- Closes the outer end of a robot's wrist joint against dust and splashes, and hides its screws.
- It lies on a flat aluminium flange, 190 mm across with a 0.5 mm edge chamfer and a 60 mm hole in the middle. All positions are from the flange's centre.
- 24 screws are sunk in the flange on a 176 mm circle, in pockets 11 mm across. Their heads end 0.5 mm below the face.
- Four M5 threads, 9 mm deep, lie on a 170 mm circle at 45° to the forearm's axis.
- No working load, but the wrist may brush against fixtures. It comes off when the joint is serviced.
- Volume: 400 a year.

Nothing stands above the flange, so the cover can be a flat disc. It needs no dish and no forming tool, only a laser cut.

The diameter has a narrow window. The screw pockets reach 176 + 11 = 187 mm, and the flat part of the flange ends at 189 mm. At 188 mm the disc closes every pocket and does not overhang the edge, where a fixture could catch it.

I take 3 mm mild steel. It bridges the 60 mm hole without denting at a knock, stays flat between four screws, and leaves a 10 mm long M5 screw 7 mm of thread in the aluminium. The four holes are 5.5 mm, on the 170 mm circle. Sealant under the disc keeps splashes out, so no gasket groove is needed. Paint protects the steel.

The model, in CadQuery:

```python
"""A5 cover."""

import cadquery as cq

A5_COVER_D, A5_COVER_SCREWS = 188, (170, 4)
CLEARANCE = {3: 3.4, 4: 4.5, 5: 5.5, 6: 6.6, 8: 9, 10: 11, 12: 13.5, 16: 17.5, 24: 25}

A5_COVER_SHEET = 3

circle, count = A5_COVER_SCREWS

cover = (
    cq.Workplane("XY")
    .circle(A5_COVER_D / 2)
    .polarArray(circle / 2, 180 / count, 360, count)
    .circle(CLEARANCE[5] / 2)
    .extrude(A5_COVER_SHEET)
)

result = cover
```
